We need one rod design for two jobs in a benchtop spectrophotometer: two rods guide a sliding sample carriage, and a third is the lid's hinge pin.

As a guide it passes through 5.2 mm holes in the end walls of a plastic well. At the rod these walls are 135.6 mm apart inside and 140.6 mm outside. A plastic carriage slides between them, and a finger loading samples presses down with up to 10 N.

As a hinge pin it passes through 5.25 mm bores in the lid's ears and in two lugs, whose outer faces are 140.4 mm apart. The room there is 150 mm from end to end.

It is pushed in endwise after the moving part is in place, may then shift 1 mm at most, and must come out for repair. Spills, water and 70 % ethanol reach it. We need 9,000 a year.

The rod has to stay smooth in spills and go in from one end. I use 5 mm stainless 303 bar, passivated. The bar's own surface is the sliding face, and only the ends are turned. It has 0.2 mm of play in the well's holes and 0.25 mm in the hinge.

With 10 N at the middle of the span, the moment is 10 x 136 / 4 = 340 N mm. That gives 28 MPa and a sag of about 0.09 mm, too little to shift a sample noticeably.

An E-clip at each end holds the rod and pulls off for repair. The grooves are 3.2 mm across and 0.7 mm wide for clips 0.6 mm thick. Their inner edges are 141 mm apart, which leaves 0.4 mm at the well and 0.6 mm at the lugs, so one length serves both jobs. Outside each groove 2.3 mm of rod backs the clip. The total of 147 mm fits the hinge's room, and 0.5 mm chamfers help the ends find the holes.

The part in CadQuery (millimetres):

```python
"""Guide rod."""

import cadquery as cq

CHAMFER = 0.5
ROD_D = 5
GUIDE_SPAN = 141
GUIDE_END = 3
CLIP_GROOVE = 3.2
CLIP_SLOT = 0.7

clip = GUIDE_SPAN / 2

groove = (
    cq.Workplane("XY", origin=(0, 0, clip))
    .circle(ROD_D / 2 + 1)
    .circle(CLIP_GROOVE / 2)
    .extrude(CLIP_SLOT)
)

result = (
    cq.Workplane("XY")
    .circle(ROD_D / 2)
    .extrude(clip + GUIDE_END, both=True)
    .faces("<Z or >Z")
    .edges()
    .chamfer(CHAMFER)
    .cut(groove)
    .cut(groove.mirror("XY"))
)
```
